- Left wall of the cover over an engraver's vertical drive; it travels with the saddle at 7 m/min.
- Datum: the saddle's rear face and lower end; y backward, z up.
- Saddle's side face: y -43 to 0, z 0 to 348; M4 threads at y -28, z 42, 180 and 325.
- A rear plate at y 70 takes tapping screws at y 60, z 280 and 470.
- A lift-off front cover, face at y -95, top at z 503, takes tapping screws at y -84, z 370 and 485.
- A fixed beam lies behind: its front is at y 27, its top at z 216.
- A slide moves in front, its rear face at y -73: its wide wings pass before the wall, up to z 239, and its narrower middle rises inside the wall, up to z 331.
- Bellows fasten to it: front at y -16, top at z 240, pleats 15 mm deep.
- One 3 mm oil tube passes at y 25, z 270, in a grommet for a 14 mm hole.
- Chips and spray; 200 a year.

Neighbours on three sides shape this wall, and a flat piece of 1.5 mm DC01 follows them all without a bend.

Below, a narrow tail from y -70 to 0 lies on the saddle. It stays 3 mm behind the moving slide and stops short of the beam. Above z 303, well over the slide's highest wings, the wall widens forward to y -95 to meet the front cover. Behind, it steps out to y 70 at z 225, which passes 9 mm over the beam and still backs the bellows' top pleats.

Three 4.5 mm holes fix it to the saddle. Separate 3.2 mm holes take the front cover's screws, so the cover lifts off while the wall keeps the rear plate, bellows and oil tube. The tube's grommet has a 14 mm hole.

The model, in OpenSCAD:

```openscad
// Left head side. x runs backward and y up, with the brief's datum at x 430, y 1020; z runs from the wall's outside toward the saddle.

$fn = 96;

SHEET = 1.5;
CLEAR = 4.5;  // M4, ISO 273, medium
TAPPING_CLEAR = 3.2;
BLOCK_H = 30;
BEAM_Y = 460;
BELLOWS_TOP = 1260;
FOLD = 15;
SADDLE_Y = BEAM_Y - BLOCK_H;
HEAD_FRONT = 335;
HEAD_TOP = 1523;
HEAD_HEM = 1323;
HEAD_TAIL_Y = 360;
HEAD_TAIL_LOW = 1036;
HEAD_BACK = 500;
HEAD_SCREW_Y = 402;
HEAD_SCREW_ZS = [1062, 1200, 1345];
HOOD_SCREW_Y = 346;
HOOD_SCREW_ZS = [1390, 1505];
BACK_LIP = 16;
BACK_SCREW_ZS = [1300, 1490];
OIL_HOLE_AT = [455, 1290];
SMALL_GROMMET = 14;  // its hole in the sheet
BACK_SCREW_Y = HEAD_BACK - BACK_LIP + 6;
step = BELLOWS_TOP - FOLD;
eps = 0.01;

function toward(a, b) = let (v = [b[0] - a[0], b[1] - a[1]]) v / norm(v);

// The arc that rounds the square corner c = [x, y, radius] between its neighbours.
function rounded(before, c, after) =
    let (u = toward(c, before), v = toward(c, after), n = $fn / 4)
    [for (i = [0 : n])
        [c[0], c[1]] + c[2] * ((1 - sin(90 * i / n)) * u + (1 - cos(90 * i / n)) * v)];

// A polygon through square corners [x, y, radius].
module outline(corners) {
    n = len(corners);
    polygon([for (i = [0 : n - 1])
        each rounded(corners[(i + n - 1) % n], corners[i], corners[(i + 1) % n])]);
}

module drilled(d, points) {
    for (p = points)
        translate([p[0], p[1], -eps])
            cylinder(d = d, h = SHEET + 2 * eps);
}

// For the screws into the saddle, the head's back and the cover.
module head_side_holes() {
    drilled(CLEAR, [for (z = HEAD_SCREW_ZS) [HEAD_SCREW_Y, z]]);
    drilled(TAPPING_CLEAR, [for (z = BACK_SCREW_ZS) [BACK_SCREW_Y, z]]);
    drilled(TAPPING_CLEAR, [for (z = HOOD_SCREW_ZS) [HOOD_SCREW_Y, z]]);
}

difference() {
    linear_extrude(SHEET)
        outline([
            [HEAD_FRONT, HEAD_TOP, 2],
            [HEAD_FRONT, HEAD_HEM, 2],
            [HEAD_TAIL_Y, HEAD_HEM, 2],
            [HEAD_TAIL_Y, HEAD_TAIL_LOW, 3],
            [SADDLE_Y, HEAD_TAIL_LOW, 3],
            [SADDLE_Y, step, 1],
            [HEAD_BACK, step, 3],
            [HEAD_BACK, HEAD_TOP, 2]
        ]);
    head_side_holes();
    drilled(SMALL_GROMMET, [OIL_HOLE_AT]);
}
```
